We need the two upright sides of a wooden box that is later covered in thin leathercloth; 6,000 a year, both alike. Measure from the wall's lower edge, its mid-length and its inner face.

- Front rail and back wall meet the inner face at right angles. Their inner faces lie 121 mm either side of mid-length, their outer faces 133 mm. Each has a tongue 5.8 mm thick, flush with its own inner face, that reaches 3.8 mm into your wall. The back's runs from 0 to 80.5 mm high, the rail's from 39 to 80.5 mm.
- A 3 mm floor starts at height 0 and a 6 mm deck at 39 mm. Both reach 2.8 mm into the wall between those cross walls.
- A lid closes on the top, at 80.5 mm.

Outward there is room for 12 mm under the covering. The covering must go round the upright corners without creasing. A jerk at the locked lid brings about 50 N into each wall through the rail. Use is indoors.

Everything here is a glued joint in a flat board, so I take 12 mm MDF and cut it on a router: 266 x 80.5 mm, with all grooves in the inner face.

The corner grooves are 6 mm wide and 4 mm deep and run the full height, which suits both the tall back and the shorter rail. The floor's rebate is 3 mm high, the deck's groove 6.2 mm; both are 3 mm deep. They end in the corner grooves, so the cutter runs out and no inside corner needs squaring. The tongues and panels stop 0.2 mm short of the groove bottoms, which leaves room for glue.

The outer upright edges get a radius of 10 mm for the covering. Behind the corner groove this leaves 5.5 mm of wood; a radius of 15 mm would leave only 3.6 mm. The 50 N is small for glued joints of this length.

The model, in CadQuery:

```python
"""Side wall. It lies on its outer face, with mid-length at x = 0, the lower edge at y = 0 and the inner face at z = 12."""

import cadquery as cq

DEPTH = 267
SKIN = 0.5  # imitation leather and cloth
CORNER = 10  # upright corners of the core
WALL, BOARD, THIN = 12, 6, 3  # stock sheets
FIT = 0.2
TONGUE, HOUSING = 4, 3  # depth of the corner joints, and of the grooves for floor and deck
CORE_D = DEPTH - 2 * SKIN
INNER_D = CORE_D - 2 * WALL
BASE_Z = 4
RAIL_Z = 43
JOINT_Z = 85
RIM_Z = JOINT_Z - SKIN
BODY_H = RIM_Z - BASE_Z
EDGE = (True, False, False)


def board(length, height, thickness):
    """A board that lies flat, with its lower edge on the x axis."""
    return cq.Workplane("XY").box(length, height, thickness, centered=EDGE)


def side_blank(height):
    x = (INNER_D + BOARD) / 2
    grooves = (
        cq.Workplane("XY", origin=(0, 0, WALL - TONGUE))
        .pushPoints([(-x, 0), (x, 0)])
        .box(BOARD, height, TONGUE, centered=EDGE)
    )
    return (
        board(CORE_D, height, WALL)
        .edges("|Y and <Z")
        .fillet(CORNER)
        .cut(grooves)  # corner grooves
    )


def housing(length, y, width):
    return board(length, width, HOUSING).translate((0, y, WALL - HOUSING))


result = (
    side_blank(BODY_H)
    .cut(housing(INNER_D, 0, THIN))
    .cut(housing(INNER_D, RAIL_Z - BASE_Z, BOARD + FIT))
)
```
